This bolt swings on an upright 5.8 mm pin and holds a fire exit door shut against a steel roller. Positions are from the pin's axis: J toward the jamb, L toward the leaf.

- Roller: 12 mm diameter, 32 mm long, centre J 24, L 36. It presses with 1,200 N, which must not turn the bolt.
- Drive pin: 5.8 mm, at J −1.4, L 15.9. It draws the bolt by moving 12.6 mm away from the jamb; nothing may then reach past J 11. The pin sits in a 4 mm thick rod, which comes in from the hinge side at the bolt's mid-width and ends 6 mm past the pin's axis.
- Closing: the roller arrives from the side away from the leaf and must push the bolt in, up to 38 degrees, while the drive pin stays still.
- Spring: a coil round the pivot pin, 9.6 mm across, 12.7 mm long, with 24 mm legs; one leg turns the bolt out, the other bears on the leaf side of a fixed 5.8 mm pin at J −21, L 0.
- Housing: cheeks 28 mm apart.

It must still hold in a fire. 3,000 a year.

A force through the pivot cannot turn the bolt, so its holding face is an arc about the pivot. The roller's near surface is 37.3 mm away; the arc's radius is 37 mm, which leaves 0.3 mm of play.

The tip reaches J 28 and overlaps the roller by about 10 mm. Drawn back 36 degrees, it lies at J 9. A straight bevel from hub to tip lets the arriving roller cam the bolt in. The drive pin pulls on the rear edge of a window, which is long enough for the bolt to swing past the pin on closing.

The bolt is 27 mm wide, hollow between two 5 mm cheeks. The 17 mm hollow takes the spring and the rod, and keeps the walls thin for investment casting: 2.7 mm behind the bevel, about 5 mm elsewhere. Where the roller bears, the face stays full width, about 5.5 mm thick.

Line contact under 1,200 N gives about 560 MPa, so the steel is 42CrMo4, hardened to 36 HRC and zinc plated. The pivot bore is reamed to 6 mm.

CAD program (CadQuery, mm):

```python
"""Latch bolt. The origin is on the pivot pin's axis at mid-width; X is J, Z is -L, and Y points up."""

import math

import cadquery as cq

BORE = 6
PIN_D = BORE - 0.2
WIRE = 1.2
BOLT_R = 37
BOLT_W = 27
CHEEK = 5
HUB_R = 7.5
TIP_ANGLE, NOSE_ANGLE, HEEL_ANGLE = 50, 22, -22  # from the leaf's normal
BEVEL_ANGLE = TIP_ANGLE - math.degrees(math.asin(HUB_R / BOLT_R))
DRIVE_ANGLE, DRIVE_R = -5, 16  # the rod's drive pin
COIL_R = 4.2


def rounded(width, *corners):
    """Prism of a width centred on XZ, its outline through corners (x, z) or (x, z, radius)."""
    prism = (
        cq.Workplane("XZ", origin=(0, width / 2, 0))
        .polyline([c[:2] for c in corners])
        .close()
        .extrude(width)
    )
    for corner in corners:
        if len(corner) > 2:
            x, z, radius = corner
            prism = prism.edges("|Y").edges(cq.selectors.NearestToPointSelector((x, 0, z))).fillet(radius)
    return prism


def polar(angle, r, aside=0):
    """A point r from the bolt's pivot, at an angle from the leaf's normal, and aside toward the jamb."""
    a = math.radians(angle)
    return (aside * math.cos(a) + r * math.sin(a), aside * math.sin(a) - r * math.cos(a))


def bolt_pocket():
    """The hollow between the bolt's cheeks; it opens toward the hinges."""
    inner = COIL_R + WIRE / 2
    return (
        rounded(
            BOLT_W - 2 * CHEEK,
            polar(BEVEL_ANGLE, 0, inner),
            (*polar(BEVEL_ANGLE, BOLT_R - 6, inner), 1.5),
            polar(NOSE_ANGLE, BOLT_R - 4),
            polar(NOSE_ANGLE, BOLT_R + 4),
            (-60, -45),
            (-60, 45),
            polar(BEVEL_ANGLE, 0, BOLT_R),
        )
        .faces("|Y")
        .edges()
        .fillet(0.8)
    )


def bolt_casting():
    """Pullman bolt: a face concentric with the pivot holds, a bevel closes. It is hollow between two cheeks."""
    back = HEEL_ANGLE + TIP_ANGLE - BEVEL_ANGLE
    side = (
        cq.Workplane("XZ", origin=(0, BOLT_W / 2, 0))
        .moveTo(*polar(TIP_ANGLE, BOLT_R))
        .threePointArc(polar(0, BOLT_R), polar(HEEL_ANGLE, BOLT_R))
        .lineTo(*polar(back, 0, -HUB_R))
        .threePointArc((0, HUB_R), polar(BEVEL_ANGLE, 0, HUB_R))
        .close()
        .extrude(BOLT_W)
        .edges("|Y")
        .edges("<X or >X")
        .fillet(1.5)
    )
    # The drive pin pulls on this window's rear edge, and moves freely in it when the roller cams the bolt in.
    window = rounded(
        BOLT_W + 2,
        (*polar(DRIVE_ANGLE, DRIVE_R - 4.5, -PIN_D / 2), 1.5),
        (*polar(DRIVE_ANGLE, DRIVE_R + 12, -PIN_D / 2), 2),
        (*polar(NOSE_ANGLE - 7, DRIVE_R + 10), 10),
        (*polar(BEVEL_ANGLE, DRIVE_R + 5, 2), 2),
        (*polar(BEVEL_ANGLE, DRIVE_R - 4, 2), 1.5),
    )
    return side.cut(window).cut(bolt_pocket())


bore = cq.Workplane("XZ", origin=(0, BOLT_W / 2 + 1, 0)).circle(BORE / 2).extrude(BOLT_W + 2)

result = bolt_casting().cut(bore)
```
